We need the lower half of a folding propeller's centre, bolted to the motor's rotating bell. Datum: the bell's top face, z = 0, on the motor axis.

The bell offers a flat seat 40 mm across, an 8 mm post in the middle and four M3 threads on a 15 × 26 mm rectangle, for cap screws. Two blades pivot 40 mm either side of the axis, the 15 mm side of the rectangle lying along that line. Their lower washers, 20 mm across, rest at z 9, and the blades swing in over the motor.

Each blade turns on a 6 mm steel bush that reaches down to z 7.5. An M4 screw inside it comes from a strap above and ends at z 1.5. The strap supports the bush's upper end.

At 3,600 rpm each blade pulls outward with about 1,100 N; drive torque is 2.9 N m. Mass at the rotor counts. 800 a year.

The pull comes in at the bushes, about 5 mm above the middle of the arms, so the arms bend as well as stretch. They are 12 × 6 mm. The strap takes half the pull, and the hub's 550 N makes 8 MPa of tension plus 40 MPa of bending. 7075-T6 carries this easily and leaves room for the blades' lift.

The hub is milled from plate. A 38 mm flange, only 3 mm thick, holds the four screws, and their heads end at z 6, below the swinging blades. At each pivot a 16 mm boss rises to z 9 for the washer.

Each boss has a 6 mm seat, 1.5 mm deep, for the bush. The seat takes the blade's side load, so the M4 screw in the thread below only clamps. An 8.05 mm centre bore fits the post and keeps the propeller centred.

The part in FreeCAD (millimetres):

```python
"""Hub."""

import FreeCAD as App
import Part
from FreeCAD import Vector

CLEAR3 = 3.4
GRIP = 0.05
POST_D = 8
PIVOT_R = 40
HUB_D, HUB_FLANGE, HUB_ARM_W, HUB_ARM_H, HUB_BOSS_D, HUB_H, HUB_SCREWS = 38, 3, 12, 6, 16, 9, (15, 26)
BUSH_D = 6
BUSH_PILOT = 1.5


def hub_plan(flange, height):
    arm = Part.makeBox(2 * PIVOT_R, HUB_ARM_W, height, Vector(-PIVOT_R, -HUB_ARM_W / 2, 0))
    rounds = [Part.makeCylinder(HUB_BOSS_D / 2, height, Vector(x, 0, 0)) for x in (-PIVOT_R, PIVOT_R)]
    if flange:
        rounds.append(Part.makeCylinder(HUB_D / 2, height))
    plan = arm.multiFuse(rounds).removeSplitter()
    corners = [
        e for e in plan.Edges
        if e.BoundBox.ZLength > height / 2 and abs(abs(e.CenterOfMass.y) - HUB_ARM_W / 2) < 1e-3
    ]
    return plan.makeFillet(3.2, corners)


pivots = [Vector(x, 0, 0) for x in (-PIVOT_R, PIVOT_R)]

hub = hub_plan(True, HUB_FLANGE).fuse(hub_plan(False, HUB_ARM_H)).removeSplitter()
hub = hub.multiFuse([Part.makeCylinder(HUB_BOSS_D / 2, HUB_H, p) for p in pivots]).removeSplitter()

holes = [Part.makeCylinder((POST_D + GRIP) / 2, HUB_H)]
for p in pivots:
    holes.append(Part.makeCylinder(2, HUB_H, p))
    holes.append(Part.makeCylinder(BUSH_D / 2, BUSH_PILOT, p + Vector(0, 0, HUB_H - BUSH_PILOT)))
for x in (-HUB_SCREWS[0] / 2, HUB_SCREWS[0] / 2):
    for y in (-HUB_SCREWS[1] / 2, HUB_SCREWS[1] / 2):
        holes.append(Part.makeCylinder(CLEAR3 / 2, HUB_H, Vector(x, y, 0)))
for hole in holes:
    hub = hub.cut(hole)

result = hub.removeSplitter()
Part.show(result)
```
